The thumb sticks of a toy remote need caps, two to a remote, 400,000 a year. Each cap goes on the lever of a bought joystick. Datum is the lever's pivot, z up.

The lever is 4 mm round with two flats 3 mm apart and ends at z 15. It tilts 25° each way on two axes. The joystick's frame, 12 mm square, reaches z 3.5 round the pivot, its potentiometers z 2.5 at 9.6 mm radius.

The remote's face is at z 7. A raised ring stands on it, with a window 18.6 mm square, its corners rounded to 7 mm radius, at z 7.9 to 9. Below the window there is room to 11.7 mm radius at z 7.9 and 12.7 mm at z 5.6. The cap has to close that window against fingers and crumbs when the stick leans along one axis, and must stay on when a child pulls it.

A dome centred on the pivot keeps its place in the window however the stick leans, so that is the basic shape. I mould it in ABS together with its knob.

The dome has 11.5 mm radius and a 1.2 mm wall, which clears the ring outside and the joystick's frame inside. It runs down to 80 degrees from its top. At 25 degrees of tilt the trailing rim still lies 9.4 mm out, just past the window's 9.3 mm half width. Toward the corners a slit of up to 0.4 mm opens, seen from above, which fine crumbs can pass. The way in past the dome is wider than that slit: between dome and window edge there is 0.7 mm at the sides and 1.4 mm in the corners, even with the stick upright. So the cap keeps out fingers and coarse crumbs, but not crumbs smaller than these gaps. That misses the brief, and a bigger dome can't cure it: the window's lower edge is 12.9 mm from the pivot in the corners but only 12.2 mm at the sides, where the dome would jam. The remote's front must change: a thin collar round the window, running down to z 7.4 at the sides and z 6.0 in the corners, follows the dome at 0.4 mm and leaves the window and the stick's travel as they are. Crumbs under 0.4 mm can still pass, since the dome needs that play to move. Being wider than the window, the dome also can't be pulled through.

The knob is about 8.6 mm across and ends at z 17, with a shallow dish for the thumb. Inside, a flatted socket 0.04 mm tight grips the lever for about 3.5 mm. A cone at its mouth finds the lever at assembly.

The part in build123d (millimetres):

```python
"""Stick cap. A dome with its thumb knob; the pivot is the origin."""

import math
from build123d import *

DRAFT = 0.6                      # degrees, on injection mouldings
DOME_R = 11.5
DOME_T = 1.2
DOME_ANGLE = 80
KNOB_D, KNOB_TOP, LEVER_D, LEVER_FLATS, LEVER_TOP = 8.6, 17, 4, 3, 15      # heights over the pivot


def slope(degrees):
    return math.tan(math.radians(degrees))


def cone(x, y, z0, z1, d, draft=DRAFT):
    """A round boss or core pin, d across at z0, that narrows toward z1."""
    plane = Plane((x, y, z0), z_dir=(0, 0, 1 if z1 > z0 else -1))
    if not draft:
        return Solid.make_cylinder(d / 2, abs(z1 - z0), plane)
    return Solid.make_cone(d / 2, d / 2 - abs(z1 - z0) * slope(draft), abs(z1 - z0), plane)


def lever_section(less=0):
    with BuildSketch() as sketch:
        Circle(LEVER_D / 2 - less)
        Rectangle(LEVER_FLATS - 2 * less, LEVER_D + 1, mode=Mode.INTERSECT)
    return sketch.sketch


with BuildPart() as part:
    Sphere(DOME_R)
    add(cone(0, 0, DOME_R - 2, KNOB_TOP, KNOB_D + 0.1))
    fillet(part.edges().sort_by(Axis.Z)[-1], 0.7)
    fillet([e for e in part.edges() if e.is_closed and DOME_R - 2 < e.center().Z < DOME_R - 0.1], 0.5)
    Sphere(DOME_R - DOME_T, mode=Mode.SUBTRACT)
    split(bisect_by=Plane.XY.offset(DOME_R * math.cos(math.radians(DOME_ANGLE))))
    with Locations((0, 0, KNOB_TOP + 8.4)):
        Sphere(9, mode=Mode.SUBTRACT)
    with BuildSketch():
        add(lever_section(0.02))
    extrude(amount=LEVER_TOP, mode=Mode.SUBTRACT)
    add(cone(0, 0, DOME_R - DOME_T - 0.6, DOME_R - DOME_T + 0.9, LEVER_D + 0.9, 30), mode=Mode.SUBTRACT)

result = part.part
```
